- Needed: the rear wall of a fan-cooled power supply, 50,000 a year. It lets the air out, passes the plugs and ties the case's two halves together.
- Datum: the case's rear face, its centre line (y, left positive seen from the front) and its underside (z).
- Inside, the case is 101 wide and 82 high (z 1 to 83), with corners of radius 1.
- M3 countersunk screws come through the side walls 5.5 ahead of the rear face: right at z 56 (upper half), left at z 25 (lower half).
- Plugs 32 wide and 14 high pass at y 15, z 14.6 and at y −20, z 69.4. A card 19 x 1.6 passes at y −25, z 6.8.
- Two bought guide pins with flush heads need 5.5 holes at y ±41, z 15.
- Air: 9 l/s, up to 65 °C. No opening may pass a 12 mm finger.

The panel is mostly holes, so I make it a stamped channel of 1 mm galvanised steel and let its two flanges give the stiffness. They run 9.5 forward along the side walls. One screw enters the upper half and one the lower, which ties them. Each thread is cut in a drawn collar, 2.1 long with the sheet, or about four turns of M3, so no nut is needed.

The plate is 81.8 high and leaves 0.1 at floor and roof. The flanges are only 79.6 high, to clear the case's rounded corners.

Vents are 5 mm square with 1 mm webs, on a 6 mm grid. Those too near a plug, the card or a pin are left out, and 140 remain. They open about 3,470 mm², so 9 l/s leaves at 2.6 m/s.

The plug windows have 0.4 of play all round, and the card's window is twice the card's thickness.

CAD program (CadQuery, mm):

```python
"""Rear panel."""

import cadquery as cq

LENGTH, WIDTH, HEIGHT = 210, 103, 84
SHEET, BEND_R = 1, 1
LEFT, RIGHT = 1, -1
CORNER_R = 0.5
REAR_SCREW_X = 204.5
REAR_SCREWS = [(RIGHT, REAR_SCREW_X, 56), (LEFT, REAR_SCREW_X, 25)]
M3 = 3
COLLAR_HIGH = 1.1
PANEL_WIDE, PLATE_WIDE, PANEL_HIGH, FLANGE_HIGH = WIDTH - 2 * SHEET, 95.6, 81.8, 79.6
REAR_DEEP = 9.5
VENT, VENT_WEB, VENT_ROWS, VENT_COLUMNS = 5, 1, 13, 16
GUIDE_Y = 41
GUIDE_Z = 15
GUIDE_HOLE = 5.5
BOARD_THICK = 1.6
STANDOFF_HIGH = 6
PLUG_WIDE = 32
PLUG_HIGH = 14
INPUT_PLUG_Y, OUTPUT_PLUG_Y = 20, 15  # from the centre line, input to the right, output to the left; they differ by 5, so that neither fits the other's socket if the unit is turned over
BLADE_Z = BOARD_THICK + PLUG_HIGH / 2
TONGUE_Y = -25
TONGUE_WIDE = 19
ON_END = (True, True, False)


def on_wall(side, x, z, y):
    """Workplane on a side wall, its normal outward."""
    return cq.Workplane(cq.Plane(origin=(x, side * y, z), xDir=(1, 0, 0), normal=(0, side, 0)))


def channel(wide, deep, long):
    """Bent sheet along x, open upward."""
    inside = (
        cq.Workplane("XY", origin=(0, 0, SHEET))
        .box(long, wide - 2 * SHEET, deep, centered=ON_END)
        .edges("|X and <Z")
        .fillet(BEND_R)
    )
    return (
        cq.Workplane("XY")
        .box(long, wide, deep, centered=ON_END)
        .edges("|X and <Z")
        .fillet(BEND_R + SHEET)
        .cut(inside)
    )


def panel(deep, screws, face_x):
    """An upright channel, drawn lying: x up the case's height from its middle, 42 above the underside, z from its rear face forward."""
    part = (
        channel(PANEL_WIDE, deep, FLANGE_HIGH)
        .union(cq.Workplane("XY").box(PANEL_HIGH, PLATE_WIDE, SHEET, centered=ON_END))
        .edges("%LINE")
        .filter(lambda edge: abs(edge.Length() - SHEET) < 0.01)
        .fillet(CORNER_R)
    )
    for side, x, z in screws:
        wall = on_wall(side, z - HEIGHT / 2, face_x - x, PANEL_WIDE / 2)
        collar = wall.circle((M3 + SHEET) / 2).extrude(-(SHEET + COLLAR_HIGH))
        bore = on_wall(side, z - HEIGHT / 2, face_x - x, PANEL_WIDE / 2).circle(M3 / 2).extrude(-(SHEET + COLLAR_HIGH))
        part = part.union(collar).cut(bore)
    return part


def opening(high, wide, radius):
    """Cutter for a rectangular opening with round corners."""
    return cq.Workplane("XY").box(high, wide, SHEET, centered=ON_END).edges("|Z").fillet(radius)


PLUG_LEVEL = STANDOFF_HIGH + BLADE_Z - HEIGHT / 2
WINDOWS = [(PLUG_LEVEL, OUTPUT_PLUG_Y, PLUG_HIGH + 0.8, PLUG_WIDE + 0.8), (-PLUG_LEVEL, -INPUT_PLUG_Y, PLUG_HIGH + 0.8, PLUG_WIDE + 0.8),
           (STANDOFF_HIGH + BOARD_THICK / 2 - HEIGHT / 2, TONGUE_Y, 2 * BOARD_THICK, TONGUE_WIDE + 1)]
GUIDES = [(GUIDE_Z - HEIGHT / 2, side * GUIDE_Y) for side in (LEFT, RIGHT)]
KEPT_CLEAR = WINDOWS + [(x, y, GUIDE_HOLE + 2, GUIDE_HOLE + 2) for x, y in GUIDES]
VENT_GRID = [((i - (VENT_ROWS - 1) / 2) * (VENT + VENT_WEB), (j - (VENT_COLUMNS - 1) / 2) * (VENT + VENT_WEB))
             for i in range(VENT_ROWS) for j in range(VENT_COLUMNS)]
VENTS = [(x, y) for x, y in VENT_GRID if all(max(abs(x - u) - high / 2, abs(y - v) - wide / 2) > VENT / 2 + VENT_WEB for u, v, high, wide in KEPT_CLEAR)]

vent = opening(VENT, VENT, CORNER_R).val()
vents = cq.Workplane("XY").pushPoints(VENTS).eachpoint(lambda place: vent.moved(place))
guides = cq.Workplane("XY").pushPoints(GUIDES).circle(GUIDE_HOLE / 2).extrude(SHEET)

rear = panel(REAR_DEEP, REAR_SCREWS, LENGTH).cut(vents).cut(guides)
for x, y, high, wide in WINDOWS:
    rear = rear.cut(opening(high, wide, 1).translate((x, y, 0)))

result = rear
```
